Four of these stand on top of each transformer coil and pass the clamping force down into it, 600 N apiece, through a silicone cushion 12 mm wide and 60 mm long that is glued on top and is 8 mm high when squeezed. The steel clamp above is 30 mm over the coil and lies between 70 and 140 mm from the coil's centreline, at front and rear. Below, tube, windings and four 10 mm air ducts follow one another from 72 to 153 mm, the last duct ending at 143 mm, with a row of spacer sticks 9 mm wide standing in the ducts 36 mm to either side of the middle; a live lead 40 mm wide passes between the two front blocks to a bar that crosses their outer ends, 148 mm from the centreline, the coil reaches 165 °C, and 3,600 are needed a year.

The block has to press on every layer of the coil without shutting the air ducts. So it is a narrow bar laid along a row of sticks: 12 mm wide over sticks of 9 mm, which covers only a little of each duct.

Its 75 mm of length runs from 72 to 147 mm, across all four ducts and onto the winding beyond the last one. At its full height it can't go further at the front, where the live bar begins at 148 mm. The outermost layer of wire, from 148 to 153 mm, is therefore not under the block: force reaches it only sideways, through the varnished collar, 12 mm high, that caps the winding. So the block as drawn doesn't press on every layer. It must become 81 mm long, with its outer 6 mm cut down to a foot 10 mm high that passes under the bar, whose underside is 14 mm above the coil; the blocks then go in before the bar. As drawn, the 600 N rests on about 710 mm² of sticks and layers, or 0.85 MPa. The live lead keeps 10 mm of air on each side.

Height follows from the gap: 30 less 8 for the squeezed cushion is 22 mm. A block 1 mm too low would take half of the cushion's 2 mm squeeze away, so the blocks are shimmed level within 0.3 mm with aramid paper.

It is sawn from pultruded glass polyester strip of thermal class 220, which insulates and stays stiff at 165 °C; the ordinary structural grade isn't made for that heat. A plain block needs no other work.

The part in FreeCAD (millimetres):

```python
"""Top block. Stands on a row of duct sticks on top of a coil and leaves the ducts open.

The twelve on a transformer's three coils are shimmed level, within 0.3, with aramid paper.
The origin lies under the middle of the block, 109.5 from the coil's centreline; the length runs along y."""

import FreeCAD as App
import Part
from FreeCAD import Vector

WALL_T = 2
FOOT_H = 94
FLOOR_Z = FOOT_H + WALL_T
LEG_W = 85
WINDOW_H = 380
CORE_H = WINDOW_H + 2 * LEG_W
PAD_T = 10
RAIL_H = 60
RAIL_Z = FLOOR_Z + PAD_T
RAIL_TOP = RAIL_Z + RAIL_H
POST_H = 110
FRAME_Z0 = RAIL_TOP + POST_H
CLAMP_H = 80
CLAMP_PROUD = 13
LOWER_CLAMP_Z = FRAME_Z0 + CLAMP_H / 2
CORE_Z0 = FRAME_Z0 + CLAMP_PROUD
CORE_ZM = CORE_Z0 + CORE_H / 2
SEAT_Z0 = LOWER_CLAMP_Z + CLAMP_H / 2
WINDING_H, COLLAR_H = 332, 12
COIL_H = WINDING_H + 2 * COLLAR_H
COIL_Z0 = CORE_ZM - COIL_H / 2
BLOCK_W, BLOCK_L, BLOCK_H = 12, 75, COIL_Z0 - SEAT_Z0
CUSHION_T = 10
CUSHION_SQUEEZE = 2
TOP_BLOCK_H = BLOCK_H - CUSHION_T + CUSHION_SQUEEZE
width = BLOCK_W
length = BLOCK_L
height = TOP_BLOCK_H

result = Part.makeBox(width, length, height, Vector(-width / 2, -length / 2, 0))
Part.show(result)
```
